- Upper shell of an empty training pod under a drone; closes the pod from above and at the sides.
- Datum: centre of the pod's outline, underside of the two hangers that it hangs from; x across, y to the tail, z up.
- Hangers: 12 mm wide bars at x = ±75. Two cross rails pass 4.5 mm above the datum.
- Four pillars at x = ±75, y = 85 and -65. Their 10 mm necks rise to the hangers; a 14 mm shoulder at z = -3.7 carries a 2 mm rubber washer that pushes the cover up.
- Floor plate: 212.6 x 228.6 mm with its corners cut off, top at z = -45, 4 mm thick.
- A vent plug for a 5 mm hole goes in the top at (55, -46).
- The aircraft's legs leave 135 mm on each side of the middle.
- The pod's carrying strap runs from a loop round a tube under the floor plate to a 15 x 16 mm buckle, which is stuck to the cover's right side (x > 0) at y = -74, z = -21.
- Carries only itself and that buckle, in rotor wash and light rain. 120 a year.

This is a shallow box, open below, that carries nothing but a buckle. Vacuum-formed ASA suits 120 a year: one simple tool, then trimming and drilling in a jig. The sheet is 2 mm thick and is formed over a male tool, so the inside keeps its size and the top stays near 2 mm. The walls are drawn 2 mm thick too, but stretch to little over 1 mm, which is enough here.

The outline is 218 x 234 mm at the lower edge, which leaves 0.7 mm round the floor plate. The walls lean in 3° to leave the tool, and the top edge is rounded to 4 mm. At 46 mm high, the cover laps 1 mm over the floor's edge, so drips run past the joint.

The four holes are 10.5 mm, so the pillars' necks pass through and bear on the hangers themselves; the payload bolts never squeeze plastic. Between shoulder and hanger there are 3.7 mm for 2 mm of shell and 2 mm of rubber, so each washer is pressed only 0.3 mm. That is too little: where the top forms to 1.7 mm, nothing is left and the cover rattles. Before it is made, the washers must be changed to 3 mm sponge rubber, which is pressed 1.3 mm by a 2 mm top and still 1 mm by one of 1.7 mm. Two round pads and a panel stand 1.5 mm proud of the top, clear of the hangers and under the rails.

The pod must not be lifted by its strap as drawn. Off the hangers nothing holds the cover down, so the buckle would pull it off its pillars and the pod would drop. Before the strap is used for carrying, its upper end must be looped round a second tube instead of being stuck to the cover. The pod tips as it hangs from its tubes, so the cover must be held down too: by two M5 x 12 screws with 15 mm washers, put into the payload bolts' threads in the pillars at x = 75, y = -65 and x = -75, y = 85 whenever the pod is off the hangers.

The part in build123d (millimetres):

```python
"""Pod cover. The origin is in the middle of its lower edge, 46 mm below the brief's datum."""

import math
from functools import cache
from build123d import *

SHELL_T = 2
SHELL_DRAFT = 3
PAYLOAD_PITCH = 150  # payload face: four M5 on a 150 square
POD_Y, POD_W, POD_L, POD_H, POD_CORNER = -10, 218, 234, 46, 22
DUMMY_X = 33
PILLARS = [(x * PAYLOAD_PITCH / 2, y * PAYLOAD_PITCH / 2) for x in (-1, 1) for y in (-1, 1)]
NECK_HOLE = 10.5
POD_VENT, POD_VENT_D = (55, -46), 5
POD_PADS, POD_PAD_D, POD_PANEL, POD_PAD_H = [(-DUMMY_X, -78), (DUMMY_X, -78)], 60, ((-92, -62), (18, 52)), 1.5
UP = (Align.CENTER, Align.CENTER, Align.MIN)
CUT = Mode.SUBTRACT
Z = Vector(0, 0, 1)


def tan(angle):
    return math.tan(math.radians(angle))


def at(point, way=Z):
    """A place whose z axis points along way."""
    return Plane(tuple(point), z_dir=tuple(way)).location


def rods(points, way, d, length, mode=Mode.ADD):
    with Locations(*[at(p, way) for p in points]):
        Cylinder(d / 2, length, align=UP, mode=mode)


def holes(points, way, d, depth):
    rods(points, way, d, depth, CUT)


def level(points, z):
    return [(x, y, z) for x, y in points]


def octagon(side, nose, diagonal):
    reach = diagonal * math.sqrt(2)
    quarter = [(side, reach - side), (reach - nose, nose)]
    half = quarter + [(-x, y) for x, y in quarter[::-1]]
    return half + [(-x, -y) for x, y in half]


def rounded_octagon(plan, radius, inset=0):
    with BuildSketch(mode=Mode.PRIVATE) as outline:
        Polygon(*octagon(*[v - inset for v in plan]), align=None)
        fillet(outline.vertices(), radius)
    return outline.sketch


POD_PLAN = (POD_W / 2, POD_L / 2, (POD_W + POD_L - 2 * POD_CORNER) / 2 / math.sqrt(2))
POD_PILLARS = [(x, y - POD_Y) for x, y in PILLARS]
POD_EDGE = 4


def pod_form(inset, floor):
    with BuildPart(mode=Mode.PRIVATE) as part:
        for z in (floor, POD_H - inset):
            with BuildSketch(Plane.XY.offset(z)):
                add(rounded_octagon(POD_PLAN, 18 - inset - z * tan(SHELL_DRAFT), inset + z * tan(SHELL_DRAFT)))
        loft(ruled=True)
        fillet(part.edges().group_by(Axis.Z)[-1], POD_EDGE - inset)
        with BuildSketch(Plane.XY.offset(POD_H - inset)):
            with Locations(*POD_PADS):
                Circle(POD_PAD_D / 2 - inset / 2)
            with Locations(POD_PANEL[0]):
                RectangleRounded(*[size - inset for size in POD_PANEL[1]], 4 - inset / 2)
        extrude(amount=POD_PAD_H, taper=35)
    return part.part


@cache
def make_pod_cover():
    with BuildPart() as part:
        add(pod_form(0, 0))
        add(pod_form(SHELL_T, -2), mode=CUT)
        holes(level(POD_PILLARS, 0), Z, NECK_HOLE, POD_H)
        holes([(*POD_VENT, 0)], Z, POD_VENT_D, POD_H)
    return part.part


result = make_pod_cover()
```
